This is the front of a wall box for 230 V switchgear. It must insulate and keep out dust and water jets (IP55). We need 5,000 a year. Sizes are in mm from the box's centre, depths from the wall.

- Base: mouth 295.3 × 403.3 at depth 67, with a foam gasket squeezed from 3 to 2. Two ears for seals end at depth 64, with 2.6 mm holes at x 149.7, y −202.2 and x −149.7, y 202.2; the cover needs ears to match.
- Four threaded towers: x −129 and 135.5, y 106.5 and −122.5, tops at depth 82. Their 8 mm screws have 14 mm heads and 8 × 1.5 O-rings.
- Switch: nose 222 × 45 at y 64, front at depth 121, shoulders at 100. Finger grips on the nose's flap reach 124.
- Lower row: an opening for devices 45 high or for blanks, at y −86, x −83 to 89. The installer may widen this opening.
- Door: 312 high, centred on y −8, on 5 mm pins at x −139.3, depth 128.4, whose tips reach y 153.6 and −169.6. It opens by 180°. Its lip at depth 124 squeezes a 3 mm gasket to 2.
- Latches: x 129, y 67 and −83. Stems of 11.6, with lugs 15.2 across, pull at depth 117.
- Type label: 38.6 × 10.8, at x −94.1, y 137, on the front under the door.

Every opening in this cover needs its own answer to water. I mould it in flame-retardant polycarbonate, which insulates and is tough, with 3 mm walls.

The skirt starts at depth 64.5, so it laps the base's mouth by 2.5 mm and shields the gasket. The gasket's seat at 69 squeezes it to 2 mm, and the front panel at 122 does the same for the door.

Two troughs sink to depth 104. Their underside at 101 clears the switch's shoulders by 1 mm, and the nose stays 1 mm below the panel. Only the finger grips on its flap stand 2 mm above the panel, under the door. The 224 × 46 window leaves 1 mm at each end of the nose. In the lower trough, grooves leave 1.2 mm of wall, so end panels break out.

The screw wells lie outside the door gasket. Each has a recess 1.2 mm deep, which squeezes the O-ring by 0.3 mm. The hinge seats are blind. The latch sockets run through, so the mould can form the undersides of their ledges from behind, and separate caps close them.

The part in CadQuery (millimetres):

```python
"""Cover."""

import cadquery as cq
from math import atan2, cos, pi, radians, sin, tan

SIDES = (-1, 1)
WIDTH, HEIGHT, DEPTH = 305, 410, 150
WALL = 3
DRAFT, FINE_DRAFT = 1, 0.5
ROOT_R = 1
CORNER = (12, 6.5)  # the cut corner, along X and Y
BASE_HALF, BASE_D = (146.5, 200.5), 67
BASE_CORNER_R = 2
SKIRT_D, SKIRT_R, FLARE_D = (64.5, 70), 3, 74
FLARE_R, FLARE_COLLAR = 5, ((FLARE_D, -0.8), (82, 1.2))  # the collar's depths and insets; it blends the flare into the wall
EAR_INSET, EAR_HOLE, EAR_SINK, EAR_SIZE = 2.8, 2.6, 0.4, 16
SEAL_THICK = 3
SEAL_SQUEEZE = 1
SEAL_SEAT_D = BASE_D + SEAL_THICK - SEAL_SQUEEZE
BAY_Z, BAY_HALF, PANEL_D = 197, 156.6, 122
BAY_Y = BAY_Z - HEIGHT / 2
FRONT_HALF = (145.3, 199.3)
FLARE_HALF = [half + (PANEL_D - FLARE_D) * tan(radians(DRAFT)) for half in FRONT_HALF]
CROWN_EDGE_D, CROWN_R, CROWN_BLEND = 138.5, 14, 1.5
ROW_Z, ROW_PITCH, FLOOR_D = 269, 150, 104
ROWS_Y = ROW_Z - (ROW_PITCH + HEIGHT) / 2
TROUGH_HALF, TROUGH_FLOOR_HALF, TROUGH_R = (113.4, 50.5), (112.8, 40), 3
WINDOW = (224, 46)  # DIN 43880
LOWER_WINDOW_X, BREAK_OUT_HALF, BREAK_LINES = (-83.5, 89.5), 108, (-107.4, -101.5, -88.5, 107.4)
GASKET_HALF = (118.8, 155.8)
GASKET_WIDTH = 3.4
GASKET_RADII = (2, 3.5)
RIM_WIDTH, RIM_HEIGHT = 1.6, 2.2
WELL_X, WELL_PITCH, WELL_D = 135.5, 229, 85
HINGE_WELL_X = -129  # a screwdriver passes the open door's heel
WELL_OUTLINE = ((7.8, 14.3), (5.5, 12.6), (2, 9.8), (-3.5, 7.8), (-7, 3.8), (-8, 0))
WELL_SEAT_D = WELL_D - WALL
COVER_SCREW = 8
SCREW_SEAL_SEAT = (11.8, 1.2)
LATCH_X, LATCH_PITCH = 129, 150
SOCKET_DIA, SOCKET_THROAT, SOCKET_D, LEDGE_D = 16, 12.2, 108, (117, 121.2)
LEDGE_ANGLES = (60, 147)
ARROW_X, ARROW_RADII, ARROW_ANGLES = 138, (13, 16), (13, 50, 71)
SPRUE_Z, SPRUE_RINGS, PIN_MARK_Z, PIN_MARK = 203.5, (22, 3), 299.5, 3.6
LABEL_AT = (-94.1, 145)
LABEL = (38.6, 10.8)
LABEL_FRAME, RELIEF = (0.6, 0.8), 0.4  # the frame's gap and width; the height of moulded marks
DOOR_HALF = 156
HINGE_X, HINGE_D, KNUCKLE_LENGTH = -139.3, 128.4, 16
HINGE_PIN = 5
HINGE_SEAT = 5.2
HINGE_TIP = 5
HINGE_SEAT_END = BAY_HALF + HINGE_TIP + 0.2
HINGE_BOSS_WALL = 2
HEEL_WAY_X, HEEL_WAY_D, DOOR_STOP_D = -136, 116, 116.5


def around(middle, size):
    return middle - size / 2, middle + size / 2


def both(half):
    return -half, half


def wider(span, by):
    return min(span) - by, max(span) + by


def polar(radius, angle):
    return radius * cos(radians(angle)), radius * sin(radians(angle))


def lean(depth, draft=FINE_DRAFT):
    return depth * tan(radians(draft))


def block(x, y, z, draft=0):
    """A rectangle x by y at z[0], extruded to z[1]; it narrows on the way by the draft."""
    length = abs(z[1] - z[0])
    by = lean(length, draft)
    plane = cq.Plane((sum(x) / 2, sum(y) / 2, z[0]), (1, 0, 0), (0, -1 if z[1] > z[0] else 1, 0))
    w, h = abs(x[1] - x[0]), abs(y[1] - y[0])
    return cq.Workplane(plane).wedge(w, length, h, by, by, w - by, h - by, centered=(True, False, True))


def rounds(points, diameter, z, draft=0):
    """Round bosses or holes of that diameter at z[0], narrowing by the draft to z[1]."""
    length = abs(z[1] - z[0])
    start, way = cq.Vector(0, 0, z[0]), cq.Vector(0, 0, 1 if z[1] > z[0] else -1)
    if draft:
        one = cq.Solid.makeCone(diameter / 2, diameter / 2 - lean(length, draft), length, start, way)
    else:
        one = cq.Solid.makeCylinder(diameter / 2, length, start, way)
    return cq.Workplane(obj=cq.Compound.makeCompound([one.moved(cq.Location((x, y, 0))) for x, y in points]))


def loft(*wires):
    return cq.Workplane(obj=cq.Solid.makeLoft(list(wires), True).clean())


def arc_band(centre, radii, angles, z):
    """A stretch of a ring."""
    plane = cq.Plane((*centre, 0), (*polar(1, angles[0]), 0), (*polar(1, angles[0] - 90), 0))
    return (
        cq.Workplane(plane)
        .moveTo(sum(radii) / 2, sum(z) / 2)
        .rect(radii[1] - radii[0], abs(z[1] - z[0]))
        .revolve(angles[1] - angles[0], (0, 0, 0), (0, 1, 0))
    )


def level_edges(part, z):
    return part.edges().filter(lambda edge: abs(edge.Center().z - z) < 0.001)


def mirrored(points):
    """An outline that is symmetric about X, from its upper half."""
    return [*points, *[(x, -y) for x, y in reversed(points) if y]]


def polygon(points, depth, radius=0):
    """A closed outline at that depth, with its corners rounded."""
    outline = cq.Wire.makePolygon([(x, y, depth) for x, y in points], close=True)
    return outline.fillet2D(radius, outline.Vertices()) if radius else outline


def rounded_rectangle(size, y, depth, radius, inset=0):
    u, v = size[0] / 2 - inset, size[1] / 2 - inset
    return polygon([(u, y + v), (-u, y + v), (-u, y - v), (u, y - v)], depth, radius - inset)


def box_corners(half, inset=0):
    """The box's outline with its four cut corners."""
    slant = atan2(CORNER[1], CORNER[0])
    x, y = half[0] - inset, half[1] - inset
    cut_x, cut_y = CORNER[0] + inset * tan(slant / 2) - inset, CORNER[1] + inset * tan(pi / 4 - slant / 2) - inset
    return mirrored([(x, y - cut_y), (x - cut_x, y), (cut_x - x, y), (-x, y - cut_y)])


def box_outline(half, depth, inset=0, radius=0):
    return polygon(box_corners(half, inset), depth, radius)


def base_outline(depth, inset=0):
    return box_outline(BASE_HALF, depth, inset, radius=BASE_CORNER_R)


def flare_outline(inset):
    return box_outline(FLARE_HALF, FLARE_D - inset, inset - lean(inset, DRAFT))


def crown_section(y, back, inset=0, tilt=0):
    """The crowned front in plan, with its back at the height y."""
    half = FRONT_HALF[0] - inset
    edge = CROWN_EDGE_D - inset
    at_back, at_edge = half + lean(PANEL_D - back, DRAFT), half - lean(edge - PANEL_D, DRAFT)
    plan = (
        cq.Workplane("XY")
        .moveTo(-at_edge, edge)
        .lineTo(-at_back, back)
        .lineTo(at_back, back)
        .lineTo(at_edge, edge)
        .threePointArc((0, DEPTH - inset), (-at_edge, edge))
        .close()
        .val()
    )
    plan = plan.fillet2D(CROWN_R - inset, [vertex for vertex in plan.Vertices() if vertex.Center().y > edge - 1])
    return plan.moved(cq.Location((0, y, back), (1, 0, 0), 90 + tilt) * cq.Location((0, -back, 0)))


def cover_form(inset):
    """The cover's outer form, or with inset the room inside it. The cut corners run on across the crown as a chamfer."""
    back, corners = FLARE_D - inset, box_corners(FLARE_HALF, inset - lean(inset, DRAFT))
    sections = [crown_section(y, back, FLARE_HALF[0] + lean(inset, DRAFT) - x, tilt=DRAFT * y / abs(y)) for x, y in corners[-2:] + corners[:2]]
    form = loft(*sections)
    if not inset:
        form = form.edges().filter(lambda edge: edge.BoundingBox().ylen < 2 and edge.Center().z > back + 1).fillet(CROWN_BLEND)
    form = form.cut(block(both(WIDTH), around(BAY_Y, 2 * (BAY_HALF + inset)), (PANEL_D - inset, DEPTH + 1), -FINE_DRAFT))
    if not inset:
        form = (
            form.edges()
            .filter(lambda edge: abs(abs(edge.Center().y - BAY_Y) - BAY_HALF) < 1 and edge.Center().z > PANEL_D + 0.1)
            .fillet(1.2)
        )
    else:
        form = form.cut(block((-WIDTH, HEEL_WAY_X + inset), around(BAY_Y, 2 * BAY_HALF + 2 * inset), (PANEL_D - inset, DOOR_STOP_D - inset), DRAFT))
    for side in SIDES:
        middle = ROWS_Y + side * ROW_PITCH / 2
        trough = [
            rounded_rectangle((2 * (half[0] + inset), 2 * (half[1] + 0.6 * inset)), middle, depth - inset, TROUGH_R + inset)
            for half, depth in ((TROUGH_FLOOR_HALF, FLOOR_D), (TROUGH_HALF, PANEL_D))
        ]
        form = form.cut(loft(*trough))
        rims = level_edges(form, FLOOR_D - inset).vals() + level_edges(form, PANEL_D - inset).vals()
        form = form.newObject([edge for edge in rims if abs(edge.Center().y - middle) < TROUGH_HALF[1] + WALL]).fillet(ROOT_R)
    return form


def well_section(x, y, depth, grow):
    """The bell-shaped outline of a cover screw's well."""
    side = 1 if x > 0 else -1
    mouth, shift = WELL_OUTLINE[0][0], min(grow, 0.6) if x > 0 else grow
    stretch = 1 + (grow + shift) / (mouth - WELL_OUTLINE[-1][0])
    points = [(x + side * (mouth + (u - mouth) * stretch + shift), y + v + grow * max(-1, min(1, v / 8))) for u, v in mirrored(WELL_OUTLINE)]
    return cq.Workplane("XY", origin=(0, 0, depth)).spline(points).close().val()


WELLS = [(x, y) for x in (HINGE_WELL_X, WELL_X) for y in around(BAY_Y, WELL_PITCH)]
EARS = [(side * (WIDTH / 2 - EAR_INSET), -side * (HEIGHT / 2 - EAR_INSET)) for side in SIDES]
MOUTH = -lean(BASE_D, DRAFT)


def sealing_ears(z):
    corner, (x, y) = (WIDTH / 2, -HEIGHT / 2), EARS[1]
    u, v = polar(EAR_INSET, -45)
    ear = (
        cq.Workplane("XY", origin=(0, 0, z[0]))
        .moveTo(corner[0], corner[1] + EAR_SIZE)
        .lineTo(corner[0] - EAR_SIZE * 1.7, corner[1])
        .lineTo(x, corner[1])
        .threePointArc((x + u, y + v), (corner[0], y))
        .close()
        .extrude(z[1] - z[0], taper=DRAFT)
    )
    return (
        ear.union(ear.rotate((0, 0, 0), (0, 0, 1), 180))
        .cut(rounds(EARS, EAR_HOLE, z))
        .faces(">Z")
        .edges("%CIRCLE")
        .edges(cq.selectors.RadiusNthSelector(0))
        .chamfer(EAR_SINK)
    )


def hinge_boss(y, length):
    """The boss round a hinge pin's seat, which runs into the side wall and the crown."""
    reach, wall = HINGE_PIN / 2 + HINGE_BOSS_WALL, 1 - FRONT_HALF[0]
    corner = (HINGE_X + reach, HINGE_D - reach)
    return (
        cq.Workplane("XZ", origin=(0, y, 0))
        .polyline([(wall, corner[1]), corner, (corner[0] + 0.2, CROWN_EDGE_D - 1), (HINGE_X - 1, CROWN_EDGE_D - WALL), (wall, HINGE_D)])
        .close()
        .extrude(-length)
        .edges("|Y")
        .edges(cq.selectors.NearestToPointSelector((corner[0], y + length / 2, corner[1])))
        .fillet(reach - ROOT_R / 2)
    )


sockets = [(LATCH_X, BAY_Y + side * LATCH_PITCH / 2) for side in SIDES]
lower, upper = around(ROWS_Y, ROW_PITCH)
skirt = (WIDTH / 2, HEIGHT / 2)
relief = (PANEL_D, PANEL_D + RELIEF)

lap = [box_outline(skirt, depth, lean(depth - SKIRT_D[0], DRAFT)) for depth in SKIRT_D]
cover = loft(*lap, *[box_outline(FLARE_HALF, *level) for level in FLARE_COLLAR])
cover = level_edges(cover, SKIRT_D[1]).fillet(SKIRT_R)
cover = level_edges(cover, FLARE_D).fillet(FLARE_R)
cover = cover.union(cover_form(0))
cover = cover.union(sealing_ears((SKIRT_D[0], SKIRT_D[0] + WALL)))
cover = cover.cut(cover_form(WALL))
cover = cover.cut(loft(box_outline(BASE_HALF, SEAL_SEAT_D, MOUTH + WALL), flare_outline(WALL)))
cover = cover.cut(loft(base_outline(SKIRT_D[0], MOUTH - 0.9), base_outline(SEAL_SEAT_D, MOUTH - 0.7)))

# Rims beside the door gasket, and the label's frame in their corner
rim_z = (PANEL_D - ROOT_R, PANEL_D + RIM_HEIGHT)
slope = lean(ROOT_R + RIM_HEIGHT, DRAFT)
inside = [2 * (half - GASKET_WIDTH - 0.1) for half in GASKET_HALF]
hollow = [size - 2 * RIM_WIDTH for size in inside]
rims = loft(
    rounded_rectangle(inside, BAY_Y, rim_z[0], GASKET_RADII[1]),
    rounded_rectangle(inside, BAY_Y, rim_z[1], GASKET_RADII[1], slope),
).cut(
    loft(
        rounded_rectangle(hollow, BAY_Y, rim_z[0], 2),
        rounded_rectangle(hollow, BAY_Y, rim_z[1], 2, -slope),
    )
)
for side in SIDES:
    rims = rims.union(block(around(side * (GASKET_HALF[0] + RIM_WIDTH / 2 + 0.1), RIM_WIDTH), around(BAY_Y, 2 * BAY_HALF + 1), rim_z, DRAFT))
cover = cover.union(rims)

label_plane = cq.Workplane("XY", origin=(LABEL_AT[0], BAY_Y + LABEL_AT[1], PANEL_D))
label_room = (
    cq.Workplane("XY", origin=(0, BAY_Y, PANEL_D))
    .rect(inside[0] - RIM_WIDTH, inside[1] - RIM_WIDTH)
    .extrude(RELIEF)
    .edges("|Z")
    .fillet(GASKET_RADII[1])
)
label_hollow = label_plane.rect(*[size + 2 * LABEL_FRAME[0] for size in LABEL]).extrude(RELIEF)
label_frame = (
    label_plane.rect(*[size + 2 * sum(LABEL_FRAME) for size in LABEL])
    .extrude(RELIEF)
    .edges("|Z")
    .fillet(LABEL_FRAME[1])
    .cut(label_hollow)
    .intersect(label_room)
)
cover = cover.union(label_frame)

# Windows; the lower one keeps a break-out panel at each end
windows = (
    block(around(0, WINDOW[0]), around(upper, WINDOW[1]), (FLOOR_D - WALL, FLOOR_D), -FINE_DRAFT)
    .union(block(LOWER_WINDOW_X, around(lower, WINDOW[1]), (FLOOR_D - WALL, FLOOR_D)))
    .union(block(both(BREAK_OUT_HALF), around(lower, WINDOW[1]), (FLOOR_D - 0.8, FLOOR_D)))
)
for x in BREAK_LINES:
    windows = windows.union(block(around(x, 1.2), around(lower, WINDOW[1]), (FLOOR_D - 1.8, FLOOR_D)))
for side in SIDES:
    windows = windows.union(block(both(BREAK_OUT_HALF), around(lower + side * (WINDOW[1] - 1) / 2, 1), (FLOOR_D - 1.8, FLOOR_D)))
cover = cover.cut(windows)

# Screw wells and latch sockets
taper = lean(PANEL_D - WELL_D, DRAFT)
bosses = rounds(sockets, SOCKET_DIA + 4.4, (PANEL_D - WALL, SOCKET_D), DRAFT)
for x, y in WELLS:
    bosses = bosses.union(loft(well_section(x, y, WELL_SEAT_D, 2.2 - taper), well_section(x, y, PANEL_D - 1, 2.2)))
for side in SIDES:
    bosses = bosses.union(hinge_boss(BAY_Y + side * (BAY_HALF + 1), side * (HINGE_TIP + 0.7)))
cover = cover.union(bosses)

holes = rounds(WELLS, COVER_SCREW + 0.4, (WELL_SEAT_D, WELL_D))
holes = holes.union(rounds(WELLS, SCREW_SEAL_SEAT[0], (WELL_D - SCREW_SEAL_SEAT[1], WELL_D)))
for x, y in WELLS:
    holes = holes.union(loft(well_section(x, y, WELL_D, -taper), well_section(x, y, PANEL_D, 0)))
for end in (SOCKET_D, PANEL_D):
    holes = holes.union(rounds(sockets, SOCKET_DIA, (LEDGE_D[0], end), -FINE_DRAFT))
seat_length = HINGE_SEAT_END - (BAY_HALF - 1)
for side in SIDES:
    seat_end = cq.Vector(HINGE_X, BAY_Y + side * HINGE_SEAT_END, HINGE_D)
    holes = holes.union(
        cq.Workplane(obj=cq.Solid.makeCone(HINGE_SEAT / 2, HINGE_SEAT / 2 + lean(seat_length), seat_length, seat_end, cq.Vector(0, -side, 0)))
    )
cover = cover.cut(holes)

# A way for the door's heel, with a stop under each knuckle
cover = cover.cut(block((-WIDTH, HEEL_WAY_X), around(BAY_Y, 2 * BAY_HALF), (PANEL_D, DOOR_STOP_D), DRAFT))
cover = cover.cut(block((-WIDTH, HEEL_WAY_X - 0.5), around(BAY_Y, 2 * (DOOR_HALF - KNUCKLE_LENGTH)), (PANEL_D, HEEL_WAY_D), DRAFT))

# The sockets' ledges, turning arrows round the upper right well, and the sprue's ring
hub, (tail, neck, point) = (ARROW_X, BAY_Y + WELL_PITCH / 2), ARROW_ANGLES
marks = cq.Workplane("XY")
for centre in sockets:
    for turn in (0, 180):
        marks = marks.union(arc_band(centre, (SOCKET_THROAT / 2, SOCKET_DIA / 2 + 1), [turn + angle for angle in LEDGE_ANGLES], LEDGE_D))
for side in SIDES:
    marks = marks.union(arc_band(hub, ARROW_RADII, sorted((180 + side * tail, 180 + side * (neck + 2))), relief))
    tip = [*[polar(radius, 180 + side * neck) for radius in wider(ARROW_RADII, 1.6)], polar(sum(ARROW_RADII) / 2, 180 + side * point)]
    marks = marks.union(cq.Workplane("XY", origin=(*hub, PANEL_D)).polyline(tip).close().extrude(RELIEF))
for z, diameter, depth in (*[(SPRUE_Z, ring, PANEL_D) for ring in SPRUE_RINGS], (PIN_MARK_Z, PIN_MARK, FLOOR_D)):
    marks = marks.union(arc_band((0, z - HEIGHT / 2), (diameter / 2 - 0.6, diameter / 2), (0, 360), (depth, depth + 0.2)))
cover = cover.union(marks)

result = cover
```
